A pair of these cheeks holds the drive end of a laminator's transport belt, which is drawn by two chains on sprockets of 154 pitch diameter; each cheek sits on the inner face of a bed beam 300 high that ends 245 behind the drive roller's axis, with its middle 168 below it. From that axis, a shaft of 50 turns in a flange bearing on two M14 bolts 144 apart on one side and a gearmotor on four M12 bolts, 152 square, on the other, with a peak torque of 670 N m; 145 back lie an idler axle of 50 with flats of 42, 513 below, a brush axle of 30 with flats of 24, 695 below, and a tray 200 wide and 40 high, its underside 848 below. Rollers of up to 166 and the brush of 210 must come out without parting the line, although the next station, with a like outline, begins 135 ahead; the floor is 923 below, and 720 are needed a year.

Every roller has to leave a closed line, and that draws the outline.

- **Drive roller:** its slot, 54 wide, is open at the top, so that the roller lifts out.
- **Lower end:** it stops 140 short of the station's end. With the neighbour's this leaves 280, through which idler and brush leave sideways.
- **Idler:** its slot opens toward that gap, and a step of 5 holds the axle while the chains are off.
- **Brush:** it lifts 20 out of its pocket into a channel that leads to the same gap.
- **Tray:** it lies in an opening 204 wide, behind a lip of 5.

Both bolt patterns are in every cheek, so one part serves the bearing's side and the gearmotor's. The plate is S235, 20 thick, which gives the M12 and M14 threads more than their own diameter. At peak torque each gearmotor bolt takes 670 / (4 x 0.1075) = 1.6 kN from the torque. The chains pull with 670 / 0.077 = 8.7 kN, half of it on the gearmotor's side, which adds 1.1 kN a bolt: at most 2.7 kN across it. The outline is laser-cut and the bolt holes are drilled and tapped in a jig. The cheek laps the beam by 255 for its weld, and is painted after welding.

CAD program (CadQuery, mm):

```python
"""Drive cheek. Carries the drive roller's bearing or gearmotor, an idler, a brush and its tray."""

import math
import cadquery as cq

PASS_Z = 1000
SLING_D = 40
BED_BEAM_H = 300
BED_TOP = 905
BED_Z = BED_TOP - BED_BEAM_H / 2
CLOTH_T = 0.25
ROLL_D = 153.4
ROLL_Y, ROLL_LOW_Y, ROLL_LOW_Z = 5145, 5000, 410
ROLL_Z = PASS_Z - ROLL_D / 2
CHEEK_T, CHEEK_END, CHEEK_LOW_END, CHEEK_TOP = 20, 5250, 5140, 105
AXLE_D = 50
AXLE_FLATS = 42
SLOT_PLAY = 0.4
KEEPER_H, KEEPER_L = 5, 20
SLOT_TOP = AXLE_FLATS / 2 + SLOT_PLAY + KEEPER_H + 2
BEARING_BOLTS = 144
BEARING_BOLT_D = 14
GEAR_BOLTS = 152
GEAR_BOLT_D = 12
BRUSH_D = 210
BRUSH_AXLE = 30
BRUSH_FLATS = 24
BRUSH_DROP = 20
LOW_BRUSH_Z = ROLL_LOW_Z - ROLL_D / 2 - CLOTH_T - BRUSH_D / 2
CRUMB_W = 200
CRUMB_H = 40
LOW_CRUMB_Z = LOW_BRUSH_Z - BRUSH_D / 2 - CRUMB_H - 8
ALONG_X = "YZ"


def span(size, middle=0):
    return middle - size / 2, middle + size / 2


def block(xs, ys, zs):
    """A box between two values on each axis."""
    middle = tuple(sum(ends) / 2 for ends in (xs, ys, zs))
    return cq.Workplane().box(*(abs(b - a) for a, b in (xs, ys, zs))).translate(middle)


def axle_slot(y, z, reach, thick):
    """Takes an axle's flats. The chains pull the axle home, and a step in the open end keeps it in while they are off."""
    way, home, low, high = math.copysign(1, reach), AXLE_FLATS / 2, -AXLE_FLATS / 2, AXLE_FLATS / 2 + SLOT_PLAY
    mouth, step = abs(reach), abs(reach) - KEEPER_L
    corners = [(-home, low), (step, low), (step, low + KEEPER_H), (mouth, low + KEEPER_H), (mouth, SLOT_TOP), (home + KEEPER_H, SLOT_TOP), (home, high), (-home, high)]
    points = [(y + way * along, z + up) for along, up in corners]
    return cq.Workplane(ALONG_X).polyline(points).close().extrude(thick / 2, both=True)


def cheek(bottom):
    """Laps a bed beam's end; the origin lies on the upper roller's axis, the station's end at +y.

    The upper roller lifts out of its slots; below, the cheeks stop short, so that the lower one leaves sideways between two stations.
    """
    end, low_end, low_y, low = CHEEK_END - ROLL_Y, CHEEK_LOW_END - ROLL_Y, ROLL_LOW_Y - ROLL_Y, bottom - ROLL_Z
    lap_bottom, lap_top = span(BED_BEAM_H - 60, BED_Z - ROLL_Z)
    outline = [(-500, lap_top), (-500, lap_bottom), (low_y - 140, low), (low_end, low), (low_end, -190), (end, -CHEEK_TOP), (end, CHEEK_TOP),
               (-110, CHEEK_TOP), (-240, lap_top)]
    plate = cq.Workplane(ALONG_X).polyline(outline).close().extrude(CHEEK_T / 2, both=True).edges("|X").fillet(15)
    sling_hole = cq.Workplane(ALONG_X).moveTo(-160, BED_Z - ROLL_Z).circle(SLING_D / 2).extrude(CHEEK_T / 2, both=True)
    return plate.cut(sling_hole).cut(axle_slot(low_y, ROLL_LOW_Z - ROLL_Z, low_end - low_y, CHEEK_T))


end, brush, tray, through = CHEEK_LOW_END - ROLL_Y, LOW_BRUSH_Z - ROLL_Z, LOW_CRUMB_Z - ROLL_Z, span(CHEEK_T)
pocket, shelf = (span(width, ROLL_LOW_Y - ROLL_Y) for width in (BRUSH_FLATS + SLOT_PLAY, CRUMB_W + 4))
drive_openings = (
    cq.Workplane(ALONG_X)
    .pushPoints([(0, CHEEK_TOP)])
    .slot2D(2 * CHEEK_TOP + AXLE_D + 4, AXLE_D + 4, 90)
    .rarray(GEAR_BOLTS, GEAR_BOLTS, 2, 2)
    .circle(GEAR_BOLT_D / 2)
    .pushPoints([(-BEARING_BOLTS / 2, 0), (BEARING_BOLTS / 2, 0)])
    .circle(BEARING_BOLT_D / 2)
    .extrude(CHEEK_T / 2, both=True)
)

result = (
    cheek(LOW_CRUMB_Z - 25)
    .cut(drive_openings)
    .cut(block(through, pocket, (brush - BRUSH_AXLE / 2, brush + BRUSH_DROP)))
    .cut(block(through, (pocket[0], end), span(BRUSH_AXLE + 2, brush + BRUSH_DROP)))
    .cut(block(through, shelf, (tray, tray + CRUMB_H)))
    .cut(block(through, (shelf[0], end), (tray + KEEPER_H, tray + CRUMB_H + 2 * KEEPER_H)))
)
```
